We need 2,000 a year of an upright wall that stiffens the outer end of a quadcopter arm and carries a rotor's 6 N of thrust back to a side plate. It stands between two 2 mm decks 15 mm apart, each with two slots 9.94 mm long and 28 mm apart, 2.05 mm wide for 2 mm sheet and always 0.05 mm over the thickest sheet of the lot; take the point midway between these as the datum. The side plate crosses the wall's line at 62°, its outer face 25.1 mm and its inner face 27.4 mm from the datum, and its lower edge is 6 mm above the lower deck there. The motor's axis is 17.3 mm the other way along the line and 17.8 mm to one side, and a radius of 14 mm round it must stay free for a screwdriver.

Thrust bends the arm's end upward, and this wall carries the shear between the decks. A flat plate on edge does that, routed from 2 mm PA6 sheet.

The body is 48 mm long. One end lies beyond the motor's axis, so the wall supports the pad's rim, and its face passes 16.8 mm from the axis, clear of the screwdriver. The other end stops at 24 mm, just short of the slanting side plate. From there a nose 6 mm high reaches 3.2 mm further, under the plate's edge, and pushes up on it. The bearing area is about 3.3 mm², so 6 N gives 1.8 MPa.

Two 10 mm tabs on each long edge press into the decks with 0.06 mm of grip. Two windows of 18 × 7 mm save mass and leave at least 3 mm above and below. Both faces are alike, so one part serves all four corners.

CAD program (OpenSCAD, mm):

```openscad
// Tip web. Runs from under the rim of a motor pad to the side plate, which takes the thrust from its nose; its origin is the middle of one face, half a thickness off the datum.

$fn = 96;
eps = 0.01;

T = 2;  // black nylon sheet. Stock runs up to 0.26 over: it is sorted into lots, and each lot is cut with its thickest reading here
RELIEF = 0.85;  // radius in the corners of the reliefs beside the tabs and above the nose
NOTCH = [1.8, 1];  // relief on each side of a tab's root
LEAD_IN = 0.4;
TAB = 10;
ARM_GAP = 15;
TIP_WEB_L = 48;
TIP_TAB_PITCH = 28;
TIP_WINDOW = [18, 7];
TIP_WINDOW_PITCH = 22;
WEB_NOSE = [3.2, 6];  // the nose's reach beyond the body's end, and its height

end = TIP_WEB_L / 2;
edge = ARM_GAP / 2;

module rounded(size, r) {
    offset(r = r) offset(delta = -r) square(size);
}

// A relief cut down into a level edge at y = 0
module relief() {
    hull() {
        for (side = [-1, 1])
            translate([side * (NOTCH[0] / 2 - RELIEF), RELIEF - NOTCH[1]])
                circle(RELIEF);
        translate([-NOTCH[0] / 2, 0])
            square([NOTCH[0], eps]);
    }
}

// Places children at the middle of each tab's root, with +y outward
module at_tabs() {
    for (m = [0, 1], side = [-1, 1])
        mirror([0, m])
            translate([side * TIP_TAB_PITCH / 2, edge])
                children();
}

module body() {
    difference() {
        translate([-end, -edge])
            rounded([TIP_WEB_L, ARM_GAP], 1);
        at_tabs()
            for (side = [-1, 1])
                translate([side * (TAB + NOTCH[0]) / 2, 0])
                    relief();
        // above the nose
        translate([end, -edge + WEB_NOSE[1] + NOTCH[0] / 2])
            rotate(-90)
                relief();
    }
}

module tab() {
    translate([-TAB / 2, -T])
        rounded([TAB, 2 * T], LEAD_IN);
}

// The nose that lies under the side plate, rooted in the body behind the relief
module nose() {
    root = 2 * NOTCH[1];
    translate([end - root, -edge])
        rounded([root + WEB_NOSE[0], WEB_NOSE[1]], LEAD_IN);
}

module window() {
    r = TIP_WINDOW[1] / 2;
    hull()
        for (side = [-1, 1])
            translate([side * (TIP_WINDOW[0] / 2 - r), 0])
                circle(r);
}

linear_extrude(T)
    difference() {
        union() {
            body();
            at_tabs() tab();
            nose();
        }
        for (side = [-1, 1])
            translate([side * TIP_WINDOW_PITCH / 2, 0])
                window();
    }
```
